An electronics cabinet on an indoor robot needs its back and two sides, 40 a year; floor and roof are 1.5 mm steel sheets, 475 wide and 215 deep, each with a 16 mm front flange with mitred ends (the floor's turned up, the roof's down), welded on at 311 mm overall height, and the cabinet is lifted with up to 15 kg inside by a handle on the roof. The open front takes an 8 mm wide foam seal that runs 5 mm in from the outer edge, and the door's lock, 190 mm left of the middle as seen from the front and 155 above the underside, swings a tongue that reaches 30 mm toward the edge and must catch behind something. Each side carries a fan with a 115 mm opening and M4 screws on a 105 mm square, centred 88 mm from the back and 192 above the underside.

Back, sides and the front edges come from one blank of 1.5 mm DC01, laser-cut and bent four times. That leaves only the floor and roof seams and two hinges to weld. The shell is 308 mm high, so it fits between the two sheets.

The seal covers the strip from 5 to 13 mm inside the edge. Return flanges of 16 mm carry its whole width and also stiffen the open front. Their ends are mitred, so they meet the flanges of floor and roof at 45° with a gap small enough to weld and grind flat under the seal.

The lock's tongue ends 220 mm from the middle, but the flange's inner edge is at 221.5 and would miss it. So over 40 mm of height the flange widens to 30 mm. Its edge is then at 207.5, and the tongue catches behind 12.5 mm of sheet.

Fan openings and their 4.5 mm screw holes are cut in the flat blank.

The part in FreeCAD (millimetres):

```python
"""Cabinet shell."""

import math

import FreeCAD as App
import Part
from FreeCAD import Vector

BOX_W, BOX_D, BOX_H, BOX_T = 475, 215, 311, 1.5
RIM_W, RIM_RELIEF, RIM_MITRE = 16, 4, 0.25  # mitred return flanges round a cabinet's opening
KEEPER_W, KEEPER_H = 30, 40  # a tab of the rim, which the lock's tongue catches behind
VENT_Y, VENT_Z, VENT_BORE, VENT_SCREW_PITCH = 88, 192, 115, 105
LOCK_Z = 155
CLEARANCE = {4: 4.5}
CORNERS = [(1, 1), (-1, 1), (-1, -1), (1, -1)]
XY = App.Placement()
XZ = App.Placement(Vector(0, 0, 0), App.Rotation(Vector(1, 0, 0), 90))  # its normal is -y


def outline(points, z):
    """A polygon; a square corner's third number is its radius."""
    corners = [Vector(p[0], p[1], z) for p in points]
    edges, ends = [], []
    for i, (point, corner) in enumerate(zip(points, corners)):
        start = end = corner
        if len(point) == 3:
            a = (corners[i - 1] - corner).normalize() * point[2]
            b = (corners[(i + 1) % len(corners)] - corner).normalize() * point[2]
            start, end = corner + a, corner + b
            middle = corner + (a + b) * (1 - math.sqrt(0.5))
            edges.append(Part.Arc(start, middle, end).toShape())
        ends.append((start, end))
    for (_, end), (start, _) in zip(ends, ends[1:] + ends[:1]):
        edges.append(Part.LineSegment(end, start).toShape())
    return Part.Face(Part.Wire(Part.sortEdges(edges)[0]))


def both_sides(points):
    return points + [(-p[0], *p[1:]) for p in reversed(points)]


def prism(points, low, high, plane=XY):
    solid = outline(points, low).extrude(Vector(0, 0, high - low))
    return solid.transformed(plane.toMatrix())


def drill(places, d):
    """Holes through both side walls, at these y and z."""
    return [Part.makeCylinder(d / 2, BOX_W + 2, Vector(-BOX_W / 2 - 1, y, z), Vector(1, 0, 0)) for y, z in places]


def folded(points, t):
    """The section of a bent sheet along this middle line, with square bends of inner radius t."""
    line, left, right = [Vector(*p, 0) for p in points], [], []
    ways = [(b - a).normalize() for a, b in zip(line, line[1:])]
    for p, a, b in zip(line, ways[:1] + ways, ways + ways[-1:]):
        turn = round(a.cross(b).z)
        out = Vector(-a.y - b.y, a.x + b.x, 0) * (t / 2 if turn else t / 4)
        left.append(((p + out).x, (p + out).y, *([t * (3 - turn) / 2] if turn else [])))
        right.append(((p - out).x, (p - out).y, *([t * (3 + turn) / 2] if turn else [])))
    return left + right[::-1]


VENT_SCREWS = [(VENT_Y + sy * VENT_SCREW_PITCH / 2, VENT_Z + sz * VENT_SCREW_PITCH / 2) for sy, sz in CORNERS]
MITRE = [(-1, RIM_RELIEF), (RIM_RELIEF - RIM_MITRE, RIM_RELIEF), (RIM_W + 1, RIM_W + 1 + RIM_MITRE), (RIM_W + 1, -1), (-1, -1)]  # across and along a flange, from the corner


def mitre_rim():
    """Cutters for the ends of the two upright flanges of a rim."""
    cutters = []
    for sx, sz in CORNERS:
        points = [(sx * (BOX_W / 2 - x), BOX_H / 2 + sz * (BOX_H / 2 - z)) for x, z in MITRE]
        cutters.append(prism(points, -BOX_D, 2 * BOX_T - BOX_D, XZ))
    return cutters


x, t, front = (BOX_W - BOX_T) / 2, BOX_T, BOX_D - BOX_T / 2
shell = prism(folded(both_sides([(RIM_W - BOX_W / 2, front), (-x, front), (-x, t / 2)]), t), t, BOX_H - t)
shell = shell.cut(mitre_rim())

root, tip, low, high = BOX_W / 2 - RIM_W, BOX_W / 2 - KEEPER_W, LOCK_Z - KEEPER_H / 2, LOCK_Z + KEEPER_H / 2
keeper = prism([(root, low), (root, high), (tip, high, RIM_RELIEF), (tip, low, RIM_RELIEF)], -BOX_D, t - BOX_D, XZ)
shell = shell.fuse(keeper).removeSplitter()

shell = shell.cut(drill([(VENT_Y, VENT_Z)], VENT_BORE) + drill(VENT_SCREWS, CLEARANCE[4]))

result = shell
Part.show(result)
```
